- Locks a wheel or gear on a hub; a pupil tightens it with the fingers, at about 0.3 N m.
- Datum: z = 0 is 0.4 mm off the face of the wheel or gear, which may not slip off over the nut.
- Hub: PA6, male thread M9 x 1 up to z = 4.2. Beyond it, four jaws round a 4 mm axle, with a cone outside from 3.7 mm radius at z = 4.9 to 3.0 at z = 9.2. The nut must close them.
- The axle ends at z = 10.4 in the wheel's hub.
- Room: a wheel's dish, 27.6 mm across and 11.4 mm deep from z = 0.
- Indoors; opened and closed often.
- 40,000 a year.

Tightening must close the jaws, so the M9 x 1 thread is followed by a cone that matches theirs, about 9° to the axis. With a friction of 0.15, 0.3 N m presses the jaws with roughly 390 N. Because the nut stands 0.4 mm off the work, none of that force is lost on the wheel's face, and there is travel left to retighten.

Acetal slides on the PA6 thread and cone. The nut is moulded with its thread, on a core that unscrews while the wings keep the nut from turning.

A flange 26.8 mm across keeps the wheel on, with 0.4 mm of air in the dish. The two wings span 25.6 mm, so 0.3 N m asks for 12 N at each end. They stay inside the dish, and whether fingers of all sizes reach them is to be tried. The body is 10.4 mm high, flush with the axle's end.

The part in FreeCAD (millimetres):

```python
"""Hub nut. Winged hub nut, its flange on z = 0: a countersunk thread, then the cone."""

from math import radians, tan
import FreeCAD as App
import Part
from FreeCAD import Vector

GATE_FLAT = 0.25  # on the flange's rim, keeps the gate off the dish's wall
THREAD_D = 9
CONE_FOOT_R, CONE_TIP_R, CONE_FROM, CONE_TO = 3.7, 3, 4.9, 9.2  # in the nut
NUT_D, NUT_T, NUT_H, NUT_FOOT_D, NUT_TOP_D, NUT_MOUTH = 26.8, 1.8, 10.4, 13.4, 11.4, 6.9
WING_T, WING_R, WING_H, WING_CORNER, WING_ROOT = 2.2, 12.8, 10, 2, 1.5


def lean(height, angle):
    """What a drafted wall moves sideways over that height."""
    return height * tan(radians(angle))


def turned(*points):
    """Solid of revolution about Z, from (radius, height) points."""
    section = [Vector(r, 0, z) for r, z in points]
    face = Part.Face(Part.makePolygon(section + section[:1]))
    return face.revolve(Vector(0, 0, 0), Vector(0, 0, 1), 360)


def make_wings():
    height = WING_H - NUT_T
    foot = WING_T / 2 + lean(height, 1)
    top_r = WING_R - lean(height, 1)
    # a wedge narrows along y, so it is stood up afterwards
    wings = Part.makeWedge(-foot, 0, -WING_R, -top_r, -WING_T / 2,
                           foot, height, WING_R, top_r, WING_T / 2)
    wings = wings.rotated(Vector(0, 0, 0), Vector(1, 0, 0), 90).translated(Vector(0, 0, NUT_T))
    ends = [e for e in wings.Edges if e.CenterOfMass.z > WING_H - 0.01 and abs(e.CenterOfMass.y) > 1]
    wings = wings.makeFillet(WING_CORNER, ends)
    wings = wings.makeFillet(0.4, [e for e in wings.Edges if e.CenterOfMass.z > 2 * NUT_T and abs(e.CenterOfMass.x) > 0.5])

    # hollow roots along both sides
    width = 2 * (foot + WING_ROOT) - 0.6
    length = 2 * (WING_R - 0.6)
    root = Part.makeBox(width, length, WING_ROOT, Vector(-width / 2, -length / 2, NUT_T))
    for side in (-1, 1):
        centre = Vector(side * (foot + WING_ROOT - 0.1), -WING_R, NUT_T + WING_ROOT + 0.05)
        root = root.cut(Part.makeCylinder(WING_ROOT, 2 * WING_R, centre, Vector(0, 1, 0)))
    return wings.fuse(root).removeSplitter()


thread = THREAD_D / 2
nut = turned((0, 0), (NUT_D / 2, 0), (NUT_D / 2, NUT_T), (NUT_FOOT_D / 2, NUT_T), (NUT_TOP_D / 2, NUT_H), (0, NUT_H))
rims = [e for e in nut.Edges if isinstance(e.Curve, Part.Circle) and e.CenterOfMass.z > NUT_T / 2]
nut = nut.makeFillet(0.5, rims)
nut = nut.cut(Part.makeBox(1, NUT_D, NUT_T + 2, Vector(GATE_FLAT - NUT_D / 2 - 1, -NUT_D / 2, -1)))
nut = nut.fuse(make_wings()).removeSplitter()
bore = turned((0, 0), (thread + 0.3, 0), (thread, 0.3), (thread, CONE_FROM), (CONE_FOOT_R, CONE_FROM), (CONE_TIP_R, CONE_TO),
              (NUT_MOUTH / 2 - 0.05, CONE_TO + 0.3), (NUT_MOUTH / 2, NUT_H), (0, NUT_H))

result = nut.cut(bore).removeSplitter()
Part.show(result)
```
